Two compound gears in a small servo need a fixed axle. Measure everything from the top of the plastic gear deck, upward.

The deck is 1.1 mm thick with a 1.485 mm hole, and the motor lies directly under it. The gears have 1.215 mm bores. The lower one starts at 0.30 and must not rub on the deck; the upper one ends at 6.85. The top cover has a 1.205 mm socket from 6.9 to 10.3, cut open on the side of the output up to 8.7, and must lift off without the axle.

A stop on the output sweeps a 5.0 mm radius about an axis 5.7 mm away, at heights 7.0 to 8.3. At stall the gears push sideways with about 70 N; the lower one runs at up to 3,840 rpm, greased. 30,000 are needed each year.

Taken at mid-span over the 6.9 mm between deck and cover, 70 N gives 70 × 6.9 / 4 = 121 N mm. On a 1.2 mm pin that is 121 / 0.170 = 710 MPa, too much for soft wire. I therefore choose 100Cr6, headed from wire, hardened, and ground on journal and foot. Heading suits the quantity and forms the collar without cutting.

The 1.2 mm journal leaves 0.015 mm of play in the gears, slides into the cover's socket, and stays 0.1 mm clear of the sweeping stop.

The motor allows no deeper seat than the deck, so the foot is 1.5 mm thick, 1.05 mm long and 0.015 mm tight. So short a foot can't hold the pin square alone. A 2.8 mm collar seats on the deck and does that. At 0.27 mm thick, it also carries the lower gear clear of the deck, with 0.03 mm of end play. The tip ends at 10.2 with a lead-in for the cover.

CAD program (OpenSCAD, mm):

```openscad
// Gear pin. Its origin is the underside of its collar, which stands it square on the deck and carries the first gear.

$fn = 96;

DECK_TOP = 18.5;
LEAD_IN = 0.15;

PIN_D = 1.2;
END_PLAY = 0.03;
WHEEL_GAP = 0.3;
EDGE_BREAK = 0.1;
PIN_FOOT = [1.5, 1.05];
PIN_COLLAR_D = 2.8;
PIN_TOP = 28.7;
PIN_COLLAR_T = WHEEL_GAP - END_PLAY;

module pin() {
    pin_l = PIN_TOP - DECK_TOP;

    rotate_extrude()
        polygon([
            [0, -PIN_FOOT[1]],
            [PIN_FOOT[0] / 2 - EDGE_BREAK, -PIN_FOOT[1]],
            [PIN_FOOT[0] / 2, -PIN_FOOT[1] + EDGE_BREAK],
            [PIN_FOOT[0] / 2, 0],
            [PIN_COLLAR_D / 2, 0],
            [PIN_COLLAR_D / 2, PIN_COLLAR_T],
            [PIN_D / 2, PIN_COLLAR_T],
            [PIN_D / 2, pin_l - LEAD_IN],
            [PIN_D / 2 - LEAD_IN, pin_l],
            [0, pin_l]
        ]);
}

pin();
```
